On a robot's turning deck, a corrugated cable conduit of 48 mm outside diameter starts upward to the moving arm and has to be gripped upright, its clamping point 87 mm above the deck. Design the standing half of that clamp, for 1,000 robots a year. The removable half is a block 96 wide, 36 deep and 30 high with a 47.5 mm half bore; it is centred at the clamping height and held by two horizontal M8 x 55 screws, 38 mm to either side of the conduit's axis. Cables reach the conduit along the deck from the removable half's side. Behind the conduit the deck extends 38 mm from its axis, and to either side at least 50 mm; it can be drilled and screwed from below. Allow 300 N in any direction from the swinging conduit.

The conduit needs a half bore at the clamping height and the cables need a way up to it. One constant section does both: a block 96 x 36 mm with a 47.5 mm half-round groove along its whole height. That suits an extruded bar in 6061-T6, sawn to 102 mm, so no bore has to be machined. The bore is 0.5 mm under the conduit's size and grips it.

The top ends level with the removable half, 15 mm above the clamping point. Two M8 threads, 22 deep, take its screws, which enter 19 mm.

Two more M8 threads in the foot, 18 deep and 76 apart, are screwed from below, so no flange is needed and the post stays on the deck's edge. A 300 N pull at 87 mm makes 26 N m; over the 18 mm from screws to edge that is about 0.7 kN per screw.

The part in CadQuery (millimetres):

```python
"""Clamp post."""

import cadquery as cq

PITCH = {3: 0.5, 4: 0.7, 5: 0.8, 6: 1, 8: 1.25, 10: 1.5, 12: 1.75, 14: 2, 16: 2, 18: 2.5, 20: 2.5, 24: 3}
DECK_Z = (505, 520)
DECK_CLAMP = (272, -352, 607)


def pilot(d, depth):
    """Diameter and full depth of the drill that starts a tapped hole."""
    return round(d - PITCH[d] + 0.01, 1), depth + 3 * PITCH[d]


def tapped_hole(d, depth):
    """The cutter for a tapped hole, from its mouth at the origin up along z."""
    drill_d, drill_depth = pilot(d, depth)
    return (
        cq.Workplane("XZ")
        .polyline([
            (0, -1),
            (d / 2, -1),
            (d / 2, depth),
            (drill_d / 2, depth),
            (drill_d / 2, drill_depth),
            (0, drill_depth + 0.3 * drill_d),
        ])
        .close()
        .revolve(360, (0, 0, 0), (0, 1, 0))
    )


CONDUIT_CLAMP_BORE = 47.5
POST_W, POST_T, POST_CAP_H, POST_PITCH = 96, 36, 30, 76
POST_SPOTS = [(POST_T / 2, side * POST_PITCH / 2) for side in (-1, 1)]
POST_H = DECK_CLAMP[2] + POST_CAP_H / 2 - DECK_Z[1]

post = (
    cq.Workplane("XY")
    .box(POST_T, POST_W, POST_H, centered=(False, True, False))
    .edges("|Z and >X")
    .fillet(3)
    .cut(cq.Workplane("XY").circle(CONDUIT_CLAMP_BORE / 2).extrude(POST_H))
)

cap_screw = tapped_hole(8, 22).rotate((0, 0, 0), (0, 1, 0), 90)
deck_screw = tapped_hole(8, 18)
for u, v in POST_SPOTS:
    post = post.cut(cap_screw.translate((0, v, POST_H - POST_CAP_H / 2)))
    post = post.cut(deck_screw.translate((u, v, 0)))

result = post
```
